The robot's body needs a top. It lies on a rim 630 x 276, with a foam seal reaching 22 inward. x runs forward from the middle, y left.

Screws to the body: M5 at x ±193 and ±271, y ±127, and at x 304, y ±100.

Two upright frames are welded on top, each 214 x 231 outside and 2 thick, centred at x 149 and x -173. Lids close on them. The rear opening must pass two batteries standing side by side, 150 x 171 together; the front one a controller tray of 184 x 116.

A hinge takes three M4 screws from above at x -27, y 0 and ±42. Two M4 posts stand at x -292, y ±12.5.

The front lid carries a hose swivel, which can put 66 N m into its frame. Spray and sun; 200 a year.

A flat plate is enough here, because the welded frames stiffen it round both openings. I take 5052, which welds well, 3 mm thick for the 66 N m from the front frame and for clinch nuts under the hinge.

Both openings are 204 x 224 with corners of 6. They pass the batteries and the tray with at least 20 mm to spare in length. They are also smaller than the frames, by 5 mm at each end and 3.5 at each side, so every frame wall stands on metal where it is welded.

At the sides, strips 26 wide remain. They cover the 22 mm of seal and carry eight of the M5 screws in clear holes of 5.5. Between the openings 118 mm is left whole, with room for the hinge's three 5.4 holes. The post studs are pressed into holes of 4. Everything is cut by laser in one setting.

The model, in CadQuery:

```python
"""Deck."""

import cadquery as cq

SIDES = (-1, 1)  # right, left
CLEAR = {3: 3.4, 4: 4.5, 5: 5.5, 6: 6.6}
CLINCH_HOLE = {4: 5.4, 5: 6.4}
TUB_L = 630
TUB_W = 276
TUB_LIP = 22
DECK_T = 3
WALL_X = TUB_L / 2
COVER_X = 232
COVER_SCREW_DX = 39
COVER_SCREW_Y = 127
COVER_SCREW_XS = [end * COVER_X + way * COVER_SCREW_DX for end in SIDES for way in SIDES]
COVER_SCREWS = [(x, side * COVER_SCREW_Y) for x in COVER_SCREW_XS for side in SIDES]
NOSE_SCREWS = [(WALL_X - TUB_LIP / 2, side * 100) for side in SIDES]
LID_L = 258
FRONT_LID_X, REAR_LID_X = 149, -173
HATCH_L, HATCH_W = 204, 224
HINGE_R = 3.5
HINGE_SCREW = 13.5
HINGE_X = REAR_LID_X + LID_L / 2 + HINGE_R
DECK_LEAF_YS = (-42, 0, 42)
LID_POSTS = [(-292, side * 12.5) for side in SIDES]  # two screws draw the battery lid down onto posts, outside its seal

hatches = (
    cq.Workplane("XY")
    .pushPoints([(FRONT_LID_X, 0), (REAR_LID_X, 0)])
    .rect(HATCH_L, HATCH_W)
    .extrude(DECK_T)
    .edges("|Z")
    .fillet(6)
)

deck = (
    cq.Workplane("XY")
    .rect(TUB_L, TUB_W)
    .extrude(DECK_T)
    .edges("|Z")
    .fillet(2)
    .cut(hatches)
)

holes = (
    cq.Workplane("XY")
    .pushPoints(COVER_SCREWS + NOSE_SCREWS)
    .circle(CLEAR[5] / 2)
    .extrude(DECK_T)
    .pushPoints([(HINGE_X + HINGE_SCREW, y) for y in DECK_LEAF_YS])
    .circle(CLINCH_HOLE[4] / 2)
    .extrude(DECK_T)
    .pushPoints(LID_POSTS)
    .circle(4 / 2)
    .extrude(DECK_T)
)

result = deck.cut(holes)
```
